Design the upright that carries the drive side of a cement mixer's tilting yoke. Heights are from its foot, which is level with the underside of a 38.1 x 50.8 mm cross beam welded to one face. A 63.5 mm bearing sleeve lies across its top with its axis at 568.1 mm, and a 44.45 mm square stub under the sleeve drops inside it and is held by an M8 cross bolt at 518.1 mm. Two more M8 bolts cross at 78.1 mm, for the axle bracket's plates, and at 300.1 mm, for the motor case's angles; both run through welded 12.7 mm tubes. Half of a 2,500 N batch comes down on it. The mains cord earths the motor case, and the case earths the frame through this upright, and 3,000 are needed a year.

The stub decides the section. A 50.8 mm square tube with a 2.3 mm wall is 46.2 mm inside, so the 44.45 mm stub drops in with 1.75 mm to spare, and its bolt draws the walls onto it. That is why the 518.1 mm crossing has plain 9 mm holes and no spacer in the post.

The other two bolts clamp plates against the outside and would crush an empty tube. Their holes are 12.8 mm, to take the welded spacers.

The top is sawn square at 536.35 mm, just where the sleeve's underside lies, so the load goes straight into the tube's end. The round sleeve touches that end only at the middle of two walls. Should one wall take it all, a strip 1,250 N / (235 MPa x 2.3 mm) = 2.3 mm wide carries it at the yield point, and the sleeve beds in by only 0.02 mm. Lower down, spread over the section, 1,250 N / 433 mm² is only 3 MPa.

Bending counts for more. The yoke's end hangs 39 mm to one side of the post's middle, and the loaded yoke draws the posts together, 530 mm above the beam's top. Rigid posts would feel some 500 N; these and their beam bend inward with the yoke, and feel much less. Even 500 N would give only (1,250 x 39 + 500 x 530) / 6,570 mm³ = 48 MPa, so about 51 MPa in all. Mild steel, which yields at 235 MPa, is ample and welds easily. The post is powder coated after welding, with the earthing faces masked.

The model, in CadQuery:

```python
"""Right post."""

import cadquery as cq

M8_HOLE = 9
AXIS = 1063  # tilt axis above the floor
RIGHT = 452
POST, TUBE_WALL = 50.8, 2.3  # the stub slides into the post with 1.75 to spare, and its bolt draws the walls in
SPACER_HOLE = 12.8
BEAM_H, BEAM_TOP = 38.1, 533  # the drum's mouth swings over the beam with 25 of room for fingers
BEAM_LOW = BEAM_TOP - BEAM_H
SADDLE_BOLTS = ((RIGHT, 573), (RIGHT - 70, BEAM_LOW + BEAM_H / 2))
DRIVE_SLEEVE = 63.5
STUB_BOLT = -50
ANGLE_Z = -268
w = POST
h = POST
length = AXIS - DRIVE_SLEEVE / 2 - BEAM_LOW
bolts = [AXIS + STUB_BOLT - BEAM_LOW]
spacers = [z - BEAM_LOW for z in (SADDLE_BOLTS[0][1], AXIS + ANGLE_Z)]

bore = (
    cq.Workplane("XY")
    .rect(w - 2 * TUBE_WALL, h - 2 * TUBE_WALL)
    .extrude(length)
    .edges("|Z")
    .fillet(TUBE_WALL)
)
tube = (
    cq.Workplane("XY")
    .rect(w, h)
    .extrude(length)
    .edges("|Z")
    .fillet(2 * TUBE_WALL)
    .cut(bore)
)
for heights, d in ((bolts, M8_HOLE), (spacers, SPACER_HOLE)):
    holes = (
        cq.Workplane("XZ")
        .pushPoints([(0, z) for z in heights])
        .circle(d / 2)
        .extrude(h, both=True)
    )
    tube = tube.cut(holes)

result = tube
```
